Carry four cutter cartridges into an 82.6 mm bore. Zero: the adapter seat.

- Adapter: 136 mm face, 60 mm socket, 50 mm free. Three M12 screws from behind, 94 mm circle, first at 20 degrees. Drive key 24 x 20 mm at x -12, y 50, standing out 25 mm.
- Cartridges, 18 mm wide, 12 of it behind the rake plane through the axis. Floors 23.8 mm out (finishing: 23.7). Boring: 30 and 150 degrees, from 191 to 260 mm. Finishing: 270 degrees, 155 to 259. Chamfering: -30 degrees, 35 to 115. M6 screws 1 mm behind that plane, at 207, 207, 171 and 99. Thrust screws stand 8 mm out behind.
- Control rod: 15.96 mm, tip moving from 233 to 245 mm. It lifts an 8 mm pin at 229 mm under the finishing cartridge.

End loads: 3,000 N sideways, 2,000 N thrust. Torque 400 N m. Coolant. 60 yearly.

Stiffness decides the diameter. At 77 mm the bar leaves 2.8 mm a side for chips and, taken as plain, bends 0.05 mm under 3,000 N at its 260 mm end. At 60 mm it would bend 2.7 times as far.

It is turned from 42CrMo4, gun drilled, milled on an indexer, hardened, and ground on shank and seat. The 44 mm collar holds 21 mm of M12 thread and has an open slot for the key. A 3 mm fillet joins it to the bar.

Pocket corners are 5.5 mm in radius, to suit an end mill. Each pocket's rear wall takes its thrust screw. The M6 holes are drilled 12 mm deep and stop at least 3.7 mm short of the 16 mm rod bore. That bore ends blind at 246 mm, so chips cannot enter from the front. A honed 8 mm hole guides the pin.

Gashes ahead of the three front cutters, and a notch in the collar, give chips room.

The model, in build123d:

```python
"""Boring bar."""

from collections import namedtuple
from math import cos, radians, sin, sqrt
from build123d import *

CORE = {3: 2.5, 4: 3.3, 6: 5, 8: 6.8, 10: 8.5, 12: 10.2, 16: 14}
COLLAR_TAP = (12, 21, 27)
MOUNT_TAP = (6, 9.5, 12)  # stops short of the rod's bore
PILOT_PLAY = 0.01
LEAD_IN = 1.5
BOSS_D = 136
SHANK_D, SHANK_L = 60, 50
COLLAR_CIRCLE = 94
COLLAR_T, BAR_D, BAR_L, ROOT_FILLET, RECESS_D, RECESS_DEPTH = 44, 77, 260, 3, 30, 2
SIDE_FLAT, NOTCH_FLOOR, NOTCH_WALL = 47.5, 42, -29
DOG_W = 24
DOG_H = 20
DOG_AT = (-12, 50)
DOG_PLAY = 0.1
CUT_D, BORING_ANGLES, FINISH_ANGLE, CHAMFER_ANGLE = 82.6, (30, 150), 270, -30
FINISH_STOCK = 0.25  # a side, left by the boring cartridges as they lie on their floors
FINISH_CLEAR, FINISH_LAG = 0.1, 1  # at rest the finishing insert lies so far inside and behind theirs
CHAMFER_REACH, CHAMFER_BACK, CHAMFER_AT = 2, 11, 35  # its insert's corner beyond the bore, the metal behind it, its place
POCKET_FLOOR, POCKET_TOP, POCKET_R, AXIAL_GAP = 23.8, 21, 5.5, 8
GASH_FLOOR, GASH_ANGLE, GASH_L, GASH_R = 24.5, 15, 28, 10
CART_T = 15
CART_UNDER = 12
CART_SLOPE = 30
MOUNT_Y = -1
INSERT_IC = 9.525
INSERT_R = 0.8
INSERT_LEAD = 0.6
STROKE = 12
ROD_BORE = 16
CONE_PAST = 4
PIN_D = 8


def outline(*corners):
    """(radius, z) points from (diameter, z) corners; a third number chamfers that corner."""
    spots, points = [Vector(c[0] / 2, c[1]) for c in corners], []
    for k, (corner, spot) in enumerate(zip(corners, spots)):
        if len(corner) == 2:
            points.append(spot)
        else:
            points += [spot + (spots[j % len(spots)] - spot).normalized() * corner[2] for j in (k - 1, k + 1)]
    return [(round(p.X, 4), round(p.Y, 4)) for p in points]


def section(points, fillets=()):
    """Half section to revolve about z; fillets are (radius, z, size)."""
    with BuildSketch(Plane.XZ) as sketch:
        Polygon(*points, align=None)
        for r, z, size in fillets:
            fillet(sketch.vertices().sort_by_distance((r, z))[0], size)
    return sketch.sketch


def circle_of(diameter, count, start=0):
    return [tuple(Vector(diameter / 2, 0).rotate(Axis.Z, start + k * 360 / count))[:2] for k in range(count)]


def tap(thread, depth, drilled):
    """A blind tapped hole at the current locations: the thread, and the core drill below it."""
    Cylinder(thread / 2, depth, align=TOP, mode=Mode.SUBTRACT)
    Cylinder(CORE[thread] / 2, drilled, align=TOP, mode=Mode.SUBTRACT)


TOP = (Align.CENTER, Align.CENTER, Align.MAX)
BOTTOM = (Align.CENTER, Align.CENTER, Align.MIN)
COLLAR_HOLES = circle_of(COLLAR_CIRCLE, 3, 20)
INSERT_CORNER = INSERT_R + sqrt(3) * (INSERT_IC / 2 - INSERT_R)
SLOPE = radians(CART_SLOPE)
BORING_SEAT = Plane((CUT_D / 2 - FINISH_STOCK - POCKET_FLOOR - INSERT_CORNER, 0, INSERT_LEAD - INSERT_IC / 2), x_dir=(0, 0, -1), z_dir=(0, 1, 0))
CHAMFER_SEAT = Plane((CUT_D / 2 + CHAMFER_REACH - POCKET_FLOOR - INSERT_CORNER, 0, CHAMFER_BACK + INSERT_IC / 2),
                     x_dir=(-cos(SLOPE), 0, -sin(SLOPE)), z_dir=(0, 1, 0))
CHAMFER_RAMP = CHAMFER_SEAT.origin.Z + (INSERT_IC / 2 - INSERT_LEAD - (CART_T - CHAMFER_SEAT.origin.X) * cos(SLOPE)) / sin(SLOPE)
Layout = namedtuple("Layout", "tail high ramp head mount radial axial seat")
BORING = Layout(-69, 16.5, -17, (-17, 0), -53, (-5.5, -20), -69, BORING_SEAT)
FINISHING = Layout(-104, 16.5, -17, (-17, 0), -88, (0, -30), -104, BORING_SEAT)
CHAMFERING = Layout(80, 18.5, CHAMFER_RAMP, (9.5, 35), 64, (-5.5, 40), 0, CHAMFER_SEAT)
FINISH_FLOOR, FINISH_AT = POCKET_FLOOR - FINISH_CLEAR, BAR_L - FINISH_LAG
CUTTERS = [*[(angle, POCKET_FLOOR, BAR_L, BORING) for angle in BORING_ANGLES],
           (FINISH_ANGLE, FINISH_FLOOR, FINISH_AT, FINISHING), (CHAMFER_ANGLE, POCKET_FLOOR, CHAMFER_AT, CHAMFERING)]
PIN_AT = FINISH_AT + FINISHING.radial[1]
BORE_END = PIN_AT + CONE_PAST + STROKE + 1


def pocket_ends(at, cartridge):
    """The axial screw bears on the rear wall, and takes the feed force."""
    return at + cartridge.axial - AXIAL_GAP, at + max(cartridge.tail, POCKET_R) + POCKET_R + 1


def bar_outside(stock=0):
    shank = SHANK_D - PILOT_PLAY + 2 * stock
    return outline((0, -SHANK_L), (shank, -SHANK_L, 1.5 + stock), (shank, -stock), (BOSS_D, -stock, 0.5 + stock), (BOSS_D, COLLAR_T, 0.5),
                   (BAR_D, COLLAR_T), (BAR_D, BAR_L, 0.5), (RECESS_D, BAR_L))


BAR_CENTRE = outline((RECESS_D, BAR_L), (RECESS_D - 2 * RECESS_DEPTH, BAR_L - RECESS_DEPTH), (8.5, BAR_L - RECESS_DEPTH),
                     (4, BAR_L - RECESS_DEPTH - 3.9), (4, BAR_L - RECESS_DEPTH - 5), (0, BAR_L - RECESS_DEPTH - 5))
SLOT_FLOOR = DOG_AT[1] - DOG_H / 2 - 0.5


def facing(angle, distance):
    """A plane beside the axis that looks outward: its x runs in the cutting direction, its y forward."""
    return Plane.YZ.rotated((0, 0, angle)).offset(distance)


low = (Align.MIN, Align.MIN)
with BuildPart() as bar:
    revolve(section(bar_outside() + BAR_CENTRE[1:], [(BAR_D / 2, COLLAR_T, ROOT_FILLET)]), Axis.Z)
    with Locations(Rot(X=180)), Locations(*[(x, -y) for x, y in COLLAR_HOLES]):
        tap(*COLLAR_TAP)
    with Locations(Location((0, 0, -SHANK_L), (180, 0, 0))):
        CounterSinkHole(ROD_BORE / 2, ROD_BORE / 2 + LEAD_IN, SHANK_L + BORE_END, 90)
    with Locations(facing(FINISH_ANGLE, 0)), Locations((0, PIN_AT)):
        Cylinder(PIN_D / 2, BAR_D / 2, align=BOTTOM, mode=Mode.SUBTRACT)
    with Locations((DOG_AT[0], SLOT_FLOOR, 0)):
        Box(DOG_W + DOG_PLAY, BOSS_D, BAR_L, align=(Align.CENTER, Align.MIN, Align.MIN), mode=Mode.SUBTRACT)
    split(bisect_by=facing(180, SIDE_FLAT), keep=Keep.BOTTOM)
    with BuildSketch(facing(CHAMFER_ANGLE, NOTCH_FLOOR)):  # chip room for the chamfering insert
        with Locations((NOTCH_WALL, 0)):
            Rectangle(BOSS_D, BAR_L, align=low)
    extrude(amount=BOSS_D, mode=Mode.SUBTRACT)
    for angle, floor, at, cartridge in CUTTERS:
        start, end = pocket_ends(at, cartridge)
        with BuildSketch(facing(angle, floor)):
            with Locations((-CART_UNDER, start)):
                RectangleRounded(CART_UNDER + POCKET_TOP, end - start, POCKET_R, align=low)
        extrude(amount=BAR_D, mode=Mode.SUBTRACT)
        with Locations(facing(angle, floor)), Locations((MOUNT_Y, at + cartridge.mount)):
            tap(*MOUNT_TAP)
    for angle in (*BORING_ANGLES, FINISH_ANGLE):  # chip gashes
        with BuildSketch(Plane.XZ.rotated((0, 0, angle + GASH_ANGLE)).offset(GASH_R / 2)):
            with Locations((GASH_FLOOR, BAR_L - GASH_L)):
                RectangleRounded(BAR_D, 2 * GASH_L, GASH_R, align=low)
        extrude(amount=-BAR_D, mode=Mode.SUBTRACT)

result = bar.part
```
